Under a small rotary table, an M2.5 countersunk screw pulls this washer against the lower end of a pinion, and the washer in turn presses a disc spring up against a bearing's inner ring to take out end play. Measured down from the pinion's end, the ring's underside is at 0.7 (10 mm bore, 12.9 outside), and the machine's mounting face is at 2.0 and must not be touched. The spring measures 6.2 x 12.5 x 0.35 with a free height of 0.8, should have 0.4 mm of room under a bearing of full width, and pushes with 70 to 150 N; 600 washers a year.

The spring's force depends on one length of the washer, from the face that meets the pinion to the shoulder under the spring. The ring is 0.7 mm below the pinion's end and the spring needs 0.4, so that length is 1.1 mm. I hold it to ±0.03, and one blade cuts both faces. No shims are then needed.

The 6 mm spigot centres the spring's 6.2 bore and lands on the pinion, so tightening the screw cannot change the preload.

The 12.4 mm flange backs the spring almost to its edge. A hard pull on the table can only flatten the spring and then meets steel. The flange is 0.6 thick and ends 0.3 mm short of the mounting face, with the screw's head sunk in a 5.6 mm countersink.

Free-cutting steel suits a small turned part under 150 N. It is tumbled and blackened.

The part in FreeCAD (millimetres):

```python
"""Retaining washer, where it sits in the machine: z runs up from the mounting face, and the pinion's end is at z = 2."""

import FreeCAD as App
import Part
from FreeCAD import Vector

LEAD_IN = 0.3
LOWER_BEARING_Z = 1.3
JOURNAL_Z = 2
DISC_SPRING_FITTED = 0.4  # between bearings of full width; their play and undersize let it rise to about 0.6
DISC_SPRING_Z = LOWER_BEARING_Z - DISC_SPRING_FITTED
WASHER_D = 12.4  # backs the spring, so that a pull on the table lifts it only until the spring is flat
WASHER_Z = 0.3
WASHER_SPIGOT_D = 6
WASHER_HOLE = 2.9
WASHER_EDGE = 0.2
SCREW_HEAD_D = 5.6


def half_section(*corners):
    """Half of a round piece's section, from (diameter, z) corners."""
    points = [Vector(d / 2, 0, z) for d, z in corners]
    return Part.Face(Part.makePolygon(points + points[:1]))


washer = half_section(
    (SCREW_HEAD_D, WASHER_Z), (WASHER_D - 2 * WASHER_EDGE, WASHER_Z), (WASHER_D, WASHER_Z + WASHER_EDGE), (WASHER_D, DISC_SPRING_Z),
    (WASHER_SPIGOT_D, DISC_SPRING_Z), (WASHER_SPIGOT_D, JOURNAL_Z - LEAD_IN), (WASHER_SPIGOT_D - 2 * LEAD_IN, JOURNAL_Z),
    (WASHER_HOLE, JOURNAL_Z), (WASHER_HOLE, WASHER_Z + (SCREW_HEAD_D - WASHER_HOLE) / 2)).revolve(Vector(0, 0, 0), Vector(0, 0, 1), 360)

result = washer
Part.show(result)
```
